To make a lifter's arms detachable, a spigot is fixed in each arm and slides into a socket on the frame, both of them 50 mm square tube with a 42 mm bore; 800 a year are needed. From the plane where arm and socket meet, a 12 mm locking pin crosses the socket level, in 12.2 mm holes on its centre line, 113 mm in; other 12 mm pins cross at 229 mm in the socket and 113 mm in the arm, and the spigot must stop short of both. The arm's cups put 2 kN and 0.56 kN m on that plane, downward when the load lies flat and sideways when it stands, and the pin's play should let the arm droop by less than 1 mm at 455 mm out; hands fit it outdoors.

At the joint the spigot alone carries the moment. In 40 x 40 x 4 tube, with 5.8 cm³, 0.56 kN m is 97 MPa, comfortable for S355, and the tube enters the 42 mm bore with room for seam and coating.

It is sawn 300 mm long: 95 mm in the arm and 205 in the socket, clear of both other pins. Flat, the spigot bears on the socket's lower wall at the mouth and is held down by the locking pin, 0.56/0.113 = 5 kN. The pin can't hold it sideways, so upright the whole 205 mm does, with 2.7 kN at the inner end and, as the cups' own 2 kN comes on top, 4.7 kN at the mouth.

The pin passes through a milled slot, 12.2 mm high and 13.4 mm long. Its height keeps the droop from play near 0.8 mm, to which the spigot's bending adds 0.4 mm at full load; its length takes up the error of welding. It is set out 21 mm above the spigot's underside, because the spigot rests on the socket's floor.

Set out from the middle of each tube, slot and holes would meet only where the socket's wall is just 4 mm, and it may be 0.4 mm out: a thick floor would keep the pin from entering, and a thin one would let the arm droop 2.4 mm. So the slot is milled with the spigot lying on its underside. That alone doesn't cure it: the socket's designer is asked to set the locking pin's holes 21 mm above the socket's floor, not from its middle. Left and right sockets are one piece turned over, so each hand must be drilled from its own floor. The slot may lie up to 0.08 mm higher and the holes as much lower, which only takes up play and leaves the pin 0.04 mm; neither may err the other way, as 0.05 mm more play brings the droop to 1 mm. Paint on the spigot's underside or the socket's floor lifts the slot as well, and a coat of 0.06 mm can then keep the pin out, so both faces, the slot and the holes are to be masked, and greased against rust.

The nose is milled back 2.5 mm over 5 mm on all four sides as a lead-in.

The part in FreeCAD (millimetres):

```python
"""Spigot. Plug-welded in the arm, whose end stops it with the pin's holes in line. Under load it bears on the socket's lower wall
and on the arm pin, so the room above it lets the arm droop no further than the pin's play: under 1 mm at the outer cup.
X = 0 is the nose, 205 mm inside the socket from the plane where the arm meets it, and Z = 0 is the spigot's middle.
ARM_PIN_R and SPIGOT_START are measured along the arm from the middle of the lifter."""

import FreeCAD as App
import Part
from FreeCAD import Vector

TUBE = 50
TUBE_R = 6
TUBE_WALL = 4
ARM_PIN_R = 482
ARM_PIN_HOLE = 12.2
SPIGOT, SPIGOT_START, SPIGOT_L = 40, 390, 300  # EN 10219 tube: it enters the smallest bore of 50 x 50 x 4, whose seam lies on top
LEAD_IN = (5, 2.5)


def rounded_bar(w, h, r, start, end):
    """A solid bar along X with rounded corners."""
    bar = Part.makeBox(end - start, w, h, Vector(start, -w / 2, -h / 2))
    return bar.makeFillet(r, [e for e in bar.Edges if e.BoundBox.XLength > (end - start) / 2])


def box_tube(w, h, wall, r, start, end):
    """A hollow section along X."""
    outer = rounded_bar(w, h, r, start, end)
    return outer.cut(rounded_bar(w - 2 * wall, h - 2 * wall, r - wall, start, end))


PIN_UP = TUBE / 2 - TUBE_WALL  # +0.08, -0 from the spigot's underside, which lies on the lower wall of socket and arm
SPIGOT_PIN, SPIGOT_SLOT = ARM_PIN_R - SPIGOT_START, 13.4  # the slot is close up and down, and long enough for the weld's tolerance

long, deep = LEAD_IN
spigot = box_tube(SPIGOT, SPIGOT, TUBE_WALL, TUBE_R, 0, SPIGOT_L)

# the lead-in's wedge runs past the nose and the outer face
low = Vector(-long, -SPIGOT, SPIGOT / 2 - 2 * deep)
high = Vector(2 * long, -SPIGOT, SPIGOT / 2 + deep)
corner = Vector(-long, -SPIGOT, SPIGOT / 2 + deep)
wedge = Part.Face(Part.makePolygon([low, high, corner, low])).extrude(Vector(0, 2 * SPIGOT, 0))
for angle in (0, 90, 180, 270):
    spigot = spigot.cut(wedge.rotated(Vector(0, 0, 0), Vector(1, 0, 0), angle))

r = ARM_PIN_HOLE / 2
half = SPIGOT_SLOT / 2
flat = half - r
middle = Vector(SPIGOT_PIN, -SPIGOT, PIN_UP - SPIGOT / 2)
a = middle + Vector(-flat, 0, -r)
b = middle + Vector(flat, 0, -r)
c = middle + Vector(flat, 0, r)
d = middle + Vector(-flat, 0, r)
outline = Part.Wire([
    Part.LineSegment(a, b).toShape(),
    Part.Arc(b, middle + Vector(half, 0, 0), c).toShape(),
    Part.LineSegment(c, d).toShape(),
    Part.Arc(d, middle + Vector(-half, 0, 0), a).toShape(),
])
spigot = spigot.cut(Part.Face(outline).extrude(Vector(0, 2 * SPIGOT, 0)))

result = spigot
Part.show(result)
```
